This is an intermediate gear in a hobby robot's wheel gearbox. It idles on the 2 mm steel core of the slower output shaft. Heights in mm, from its lower face.

- Input: an acetal pinion of 12 teeth, module 0.5, 20 degrees, shift +0.3, on an axis 12 away, covering heights -1.85 to 3.95. Reduction 3:1.
- Output: an acetal wheel of 32 teeth, shift -0.1, on that same axis, at heights 4.1 to 6.1. Reduction 2:1.
- A sleeve end lies at -0.15 and another gear's face at 6.4; these two keep it in place.
- Crown teeth pass below, with their tips at -0.7.
- The gearbox wall is 10 from the axis.
- Carries up to 26 mN m at up to 900 rpm, greased.
- Quantity: 10,000 a year.

Two ratios on one 12 mm centre distance give a 36-tooth wheel and a 16-tooth pinion. I mould them together in nylon, because both partners are acetal.

The wheel is 2 mm thick and 18.8 mm across its tips, 0.6 mm from the wall. Its shift of -0.3 cancels the input pinion's +0.3. Its teeth are slightly longer than standard, so that contact is kept when play in the bores opens the mesh.

The pinion carries more: 26 / 4 = 6.5 N. Over the 2 mm face of its partner that is about 6.5 / (2 x 0.5 x 0.3) = 22 MPa, which greased nylon can carry.

The gear is 6.25 mm long, so it has 0.15 mm of play at each end and needs no clip. The 2.15 mm bore runs the full length, which keeps the wide wheel from wobbling on its shaft.

The part in CadQuery (millimetres):

```python
"""Second gear. Idles on the output core."""

import math
import cadquery as cq

PIN_D = 2
GEAR_PLAY = 0.15
END_PLAY = 0.15
MODULE, PRESSURE_ANGLE, BACKLASH = 0.5, 20, 0.1
MOTOR_TEETH = 8
FAST_WHEEL = 36
FAST_SHIFT = 0.3
SLOW_PINION = 16
SLOW_SHIFT = 0.1
SECOND_Z = -1
OUTPUT_Z = 5.4
GEAR_FACE = 2
ADDENDUM, WHEEL_ADDENDUM, TIP_CLEARANCE = 1, 1.1, 0.25  # in modules; the longer wheel teeth keep contact when the bores' play opens the mesh


def polar(r, angle):
    return r * math.cos(math.radians(angle)), r * math.sin(math.radians(angle))


def tooth_half_angle(teeth, shift, r):
    """Half the angle, in radians, that an involute tooth takes at radius r."""
    alpha = math.radians(PRESSURE_ANGLE)
    pitch_r = MODULE * teeth / 2
    thickness = MODULE * (math.pi / 2 + 2 * shift * math.tan(alpha)) - BACKLASH / 2
    local = math.acos(min(pitch_r * math.cos(alpha) / r, 1))
    return thickness / (2 * pitch_r) + math.tan(alpha) - alpha - math.tan(local) + local


def gear_outline(teeth, shift):
    """Involute teeth. A wheel (negative shift) has a tooth on +x, and a pinion a gap."""
    pitch_r = MODULE * teeth / 2
    addendum, mate = (WHEEL_ADDENDUM, ADDENDUM) if shift < 0 else (ADDENDUM, WHEEL_ADDENDUM) if teeth > MOTOR_TEETH else (0.9, ADDENDUM)
    root_r, tip_r = pitch_r + MODULE * (shift - mate), pitch_r + MODULE * (shift + addendum)  # a round root lies below root_r
    foot_r = max(root_r, pitch_r * math.cos(math.radians(PRESSURE_ANGLE)))
    middle_r = (foot_r + tip_r) / 2
    step = 360 / teeth
    first = step / 2 if shift > 0 else 0

    def flank(r, side, at):
        return polar(r, at + side * math.degrees(tooth_half_angle(teeth, shift, r)))

    outline = cq.Workplane("XY").moveTo(*flank(root_r, -1, first))
    for k in range(teeth):
        middle = first + step * k
        if foot_r > root_r:
            outline = outline.lineTo(*flank(foot_r, -1, middle))
        outline = (
            outline.threePointArc(flank(middle_r, -1, middle), flank(tip_r, -1, middle))
            .lineTo(*flank(tip_r, 1, middle))
            .threePointArc(flank(middle_r, 1, middle), flank(foot_r, 1, middle))
        )
        if foot_r > root_r:
            outline = outline.lineTo(*flank(root_r, 1, middle))
        outline = outline.threePointArc(
            polar(root_r - MODULE * TIP_CLEARANCE, middle + step / 2),
            flank(root_r, -1, middle + step),
        )
    return outline.close()


wheel_teeth = FAST_WHEEL
wheel_shift = FAST_SHIFT
length = OUTPUT_Z - END_PLAY - SECOND_Z

result = (
    gear_outline(wheel_teeth, -wheel_shift)
    .extrude(GEAR_FACE)
    .union(gear_outline(SLOW_PINION, SLOW_SHIFT).extrude(length))
    .faces(">Z")
    .workplane()
    .hole(PIN_D + GEAR_PLAY)
)
```
